Operators draw small samples from a closed 50 mL culture through this tube, using a needle and a septum cap. It passes down through a 3 mm compression gland, 19 mm off the lid's centre. The gland's top is 24 mm above the lid, the glass floor 67.5 mm below the lid's top, and the culture's surface about 40 mm below it. Beside the tube near the floor a stirrer disc of 15.5 mm radius turns, and the glass wall is at 24 mm radius. The septum cap grips the last 6 mm of a 3 mm tube and has to face outward, clear of tall fittings at the lid's middle. The tube is fitted from above and steam-sterilised at 121 °C with the lid. 240 a year are needed.

A sample should come from well inside the liquid and cost little culture. Drawn 316 tube, 3 mm outside with a 0.5 mm wall, fits the gland and stands both medium and steam.

The straight leg ends 64 mm below the lid's top, 3.5 mm over the glass floor. There the tube clears the stirrer disc by 19 - 1.5 - 15.5 = 2 mm and the wall by 3.5 mm.

Above the gland the tube stays straight for 3 mm, then bends 50° from the vertical at a 6 mm radius. A straight end of 13 mm follows, long enough for the cap's 6 mm grip. With the only bend at the top, the leg drops through the gland from above.

The whole tube is 109 mm long and holds 3.14 mm² x 109 = 0.34 mL, which is discarded before each sample. It is passivated after bending.

The part in build123d (millimetres):

```python
"""Sample tube. A septum shuts its mouth; samples are drawn through it by needle."""

import math
from build123d import *

TUBE_D = 3
TUBE_WALL = 0.5
TUBE_R = 6
SAMPLE_DIP = 64
SAMPLE_RISE, SAMPLE_LEAN, SAMPLE_END = 27, 50, 13
SAMPLE_KNEE = TUBE_R * math.tan(math.radians(SAMPLE_LEAN / 2))
SAMPLE_MOUTH = Pos(0, 0, SAMPLE_RISE + SAMPLE_KNEE) * Rot(0, SAMPLE_LEAN, 0) * Pos(0, 0, SAMPLE_KNEE + SAMPLE_END)
start = (0, 0, -SAMPLE_DIP)
knee = (0, 0, SAMPLE_RISE + SAMPLE_KNEE)
end = SAMPLE_MOUTH.position
radius = TUBE_R

with BuildPart() as tube:
    with BuildLine() as path:
        FilletPolyline(start, knee, end, radius=radius)
    with BuildSketch(Plane.XY.offset(start[2])):
        Circle(TUBE_D / 2)
        Circle(TUBE_D / 2 - TUBE_WALL, mode=Mode.SUBTRACT)
    sweep(path=path.wire())

result = tube.part
```
